This cover closes the left front of a slope mower's hood and holds two hydraulic couplings for implements.

Datum: centre line above the axle, at the deck's top; x left, y rearward, z up, in mm.

- Deck: one M6 thread at (245, −256, 0).
- Stay: a flat shelf at z = 249 with two 6.6 mm holes at (182, 24) and (210, 24).
- Hood centre: an upright wall through x = 160 at y = 150, closing in by 11 degrees toward the front, with M5 threads at (141, 52, 330) and (150, 97, 390).
- Couplings: two, with M20 bulkhead threads and 27 mm nuts. Their 24 mm hoses leave upward and forward.
- The silencer's heat shield begins at y = 215, the wheels at x = 430.
- It takes hose pull, rain, grass and knocks.
- 80 a year.

Three supports lie at different heights and angles, and a single folded sheet can reach them all. I use 3 mm aluminium 5052, which takes the six bends at a 6 mm inner radius and stays light on the nose. It is laser-cut, folded and powder coated; at 80 a year a press tool wouldn't pay.

The flat top rests on the stay. From it a cheek is folded up against the hood's wall, 11 degrees off the centre line, for the two M5 screws. Toward the front the sheet falls by 37 degrees, then by a steeper chin, and ends in a small foot flat on the deck.

The couplings sit in 20.5 mm holes on the 37 degree slope, so they point up and forward as the hoses do. Their centres are 137 mm apart, which leaves room for a hand. Narrow lips along the outer edges stiffen the sheet. The top ends at y = 200, 15 mm short of the heat shield.

CAD program (CadQuery, mm):

```python
"""Left fender. The origin lies on the floor under the axle, 520 mm below the deck's top; x left, y rearward, z up."""

import math
import cadquery as cq

UP = (0, 0, 1)
CLEAR = {3: 3.4, 4: 4.5, 5: 5.5, 6: 6.6, 8: 9, 10: 11, 12: 13.5, 14: 15, 16: 17.5}
DECK_Z = 520
SOCKET_THREAD = 20
FENDER_Z, FENDER_X, FENDER_T, FENDER_R = 772, 328, 3, 6
FENDER_REAR = {1: 200, -1: 88}
KNEE_INNER_Y, KNEE_OUTER_Y, KNEE_ANGLE, CHIN_ANGLE = -48, 17, 37, 30
CHEEK_FROM, CHEEK_TO = -34, 80
CHEEK_SCREWS = [(86, 72), (132, 132)]
IMPLEMENT_SOCKETS = [(262, 178), (130, 140)]
STAY_X, STAY_Y, FENDER_SCREWS = 196, -10, [(-14, 34), (14, 34)]
BAND_HALF = 160
BAND_HALF_AT = 150
BAND_TAPER = 11


def sin(degrees):
    return math.sin(math.radians(degrees))


def cos(degrees):
    return math.cos(math.radians(degrees))


def tan(degrees):
    return math.tan(math.radians(degrees))


def moved(points, by):
    return [(x + by[0], y + by[1]) for x, y in points]


def outline(points, plane, t):
    """A sheet on the plane through (x, y) or (x, y, corner radius)."""
    sheet = cq.Workplane(plane).polyline([p[:2] for p in points]).close().extrude(t)
    for x, y, radius in [p for p in points if len(p) == 3]:
        corner = plane.toWorldCoords((x, y, t / 2)).toTuple()
        sheet = sheet.edges(cq.selectors.NearestToPointSelector(corner)).fillet(radius)
    return sheet


def holes(d, points, t, plane):
    return cq.Workplane(plane).pushPoints(points).circle(d / 2).extrude(t)


def fold(plane, a, b, angle, t, r):
    """Bends the sheet on the plane along its edge a to b (anticlockwise), upward if positive. Gives the bend and the plane of the next leg: origin at b, x toward a."""
    a, b = plane.toWorldCoords(a), plane.toWorldCoords(b)
    edge = cq.Plane(origin=b, xDir=a - b, normal=plane.zDir)
    centre = t + r if angle > 0 else -r
    bend = (
        cq.Workplane(cq.Plane(origin=b, xDir=edge.xDir, normal=edge.yDir * -1))
        .rect((a - b).Length, t, centered=False)
        .revolve(abs(angle), (0, centre), (math.copysign(1, angle), centre))
    )
    leg = cq.Plane(
        origin=edge.toWorldCoords((0, centre * sin(angle), centre * (1 - cos(angle)))),
        xDir=edge.xDir,
        normal=edge.zDir * cos(angle) - edge.yDir * sin(angle),
    )
    return bend, leg


def flange(plane, a, b, angle, t, r, height, corner=4):
    bend, leg = fold(plane, a, b, angle, t, r)
    length = math.dist(a, b)
    sheet = outline([(0, 0), (length, 0), (length, height, corner), (0, height, corner)], leg, t)
    return bend.union(sheet), leg


def between(a, b, start, end):
    """The part of an edge that is left when start and end are taken off."""
    way = (cq.Vector(*b) - cq.Vector(*a)).normalized()
    return (a[0] + way.x * start, a[1] + way.y * start), (b[0] - way.x * end, b[1] - way.y * end)


def band_half(y):
    return BAND_HALF + (y - BAND_HALF_AT) * tan(BAND_TAPER)


def fender(rear):
    """The left hand, with the planes of its cheek, slope and foot."""
    t, r, top = FENDER_T, FENDER_R, cq.Plane.XY(origin=(0, 0, FENDER_Z - FENDER_T))

    def inner(y):
        return (band_half(y) + (t + r) / cos(BAND_TAPER), y)

    a, b, c = inner(KNEE_INNER_Y), (FENDER_X, KNEE_OUTER_Y), (FENDER_X, rear)
    knee, cheek_l = math.dist(a, b), math.dist(inner(CHEEK_TO), inner(CHEEK_FROM))
    body = outline([a, b, c, inner(rear)], top, t)
    side, _ = flange(top, *between(b, c, 10, 0), -80, t, r, 20)
    body = body.union(side)

    bend, cheek = fold(top, inner(CHEEK_TO), inner(CHEEK_FROM), 90, t, r)
    sheet = outline([(0, 0), (cheek_l, 0), (cheek_l, 14, 4), (166, 14, 4), (148, 166, 6), (62, 112, 150), (0, 22, 10)], cheek, t)
    body = body.union(bend).union(sheet).cut(holes(CLEAR[5], CHEEK_SCREWS, t, cheek))

    bend, slope = fold(top, a, b, -KNEE_ANGLE, t, r)
    low_in, low_out = (knee + 106, 235), (55, 150)
    body = body.union(bend).union(outline([(0, 0), (knee, 0), low_in, low_out], slope, t))
    side, _ = flange(slope, *between(low_out, (0, 0), 12, 12), -75, t, r, 20)
    body = body.union(side)

    bend, chin = fold(slope, low_in, low_out, -CHIN_ANGLE, t, r)
    lean = math.degrees(chin.zDir.getAngle(cq.Vector(UP)))

    def on_deck(x):
        return (x, (DECK_Z + (t + r) * (1 - cos(lean)) - chin.origin.z - x * chin.xDir.z) / chin.yDir.z)

    width = math.dist(low_in, low_out)
    sheet = outline([(0, 0), (width, 0), on_deck(width + 12), on_deck(60)], chin, t)
    body = body.union(bend).union(sheet)
    side, foot = flange(chin, *between(on_deck(width + 12), on_deck(60), 70, 50), lean, t, r, 24, 6)
    body = body.union(side).cut(holes(CLEAR[6], [FOOT_SCREW], t, foot))
    body = body.cut(holes(CLEAR[6], moved(FENDER_SCREWS, (STAY_X, STAY_Y)), t, top))
    return body, cheek, slope, foot


FOOT_SCREW = (50, 13)

blank, _, slope, _ = fender(FENDER_REAR[1])

result = blank.cut(holes(SOCKET_THREAD + 0.5, IMPLEMENT_SOCKETS, FENDER_T, slope))
```
